Eleven teeth of a 32 mm wide drive belt lie in a grooved aluminium bed, and this part keeps them there. Datum: the carriage's middle, z = 0 on the bed's shoulders. The belt's back stands 0.2 above the shoulders until it is pressed down. The bed is 59 wide from x = 16, widens to 64 between x = 60 and 70, and runs to x = 127.5, with M4 threads at x = 27, 53, 94 and 106, y = ±23.5. Four posts rise through the same plane, at x = 73 to 87 and 113 to 127.5, their inner faces at y = ±20.4. Another plate lies over everything at z = 4.4. The belt pulls with up to 5,270 N, and its 25° tooth flanks turn part of that into lift. Fitters remove it at every belt change. 400 a year.

Lift comes to 5,270 × tan 25° = 2,460 N, about 310 N for each of the eight M4 screws. The plate has to spread that over all eleven teeth in only 4.4 mm of height, so I use 4 mm S235 sheet, stiffer than aluminium of the same thickness. It squeezes the belt by 0.2 mm and then seats on the shoulders, so the screws tighten against metal.

The screws are countersunk, because any head on top would foul the plate above, which clears this one by 0.4 mm. The outline is 59 wide and notched round the four posts with 0.5 mm of play, narrowing to 39.8 between them.

A flat outline with notches is quick to laser cut and needs no tool. The holes are then drilled and countersunk in a jig.

The model, in build123d:

```python
"""Clamp plate. x from the carriage's middle."""

from build123d import *

CLEARANCE = {3: 3.4, 4: 4.5, 5: 5.5, 6: 6.6, 8: 9.0}
BLOCK_X = 100
BLOCK_ALONG = 40
ANCHOR_FROM = 16
ANCHOR_TO = 127.5
ANCHOR_NECK_W = 59
POST_FROM = 7
POST_Y = 20.4
CLAMP_T, CLAMP_CORNER, CLAMP_PLAY = 4, 1, 0.5
CLAMP_SCREW = 4
CLAMP_SINK_D = 8.96
CLAMP_HOLES = [(x, y) for x in (27, 53, 94, 106) for y in (-23.5, 23.5)]
POSTS = [(BLOCK_X - BLOCK_ALONG / 2 - POST_FROM, BLOCK_X - BLOCK_ALONG / 2 + POST_FROM), (BLOCK_X + BLOCK_ALONG / 2 - POST_FROM, ANCHOR_TO)]


def clamp_outline():
    """One side, notched for the anchor's posts."""
    (first, second), (third, end) = POSTS
    wide, narrow = ANCHOR_NECK_W / 2, POST_Y - CLAMP_PLAY
    steps = [(first - CLAMP_PLAY, wide, narrow), (second + CLAMP_PLAY, narrow, wide), (third - CLAMP_PLAY, wide, narrow)]
    return [(ANCHOR_FROM, wide), *[(x, y) for x, *ys in steps for y in ys], (end, narrow)]


half = clamp_outline()
with BuildPart() as plate:
    with BuildSketch():
        Polygon(*[(x, -y) for x, y in half], *half[::-1], align=None)
        fillet(vertices(), CLAMP_CORNER)
    extrude(amount=CLAMP_T)
    with Locations(*[(x, y, CLAMP_T) for x, y in CLAMP_HOLES]):
        CounterSinkHole(CLEARANCE[CLAMP_SCREW] / 2, CLAMP_SINK_D / 2, counter_sink_angle=90)

result = plate.part
```
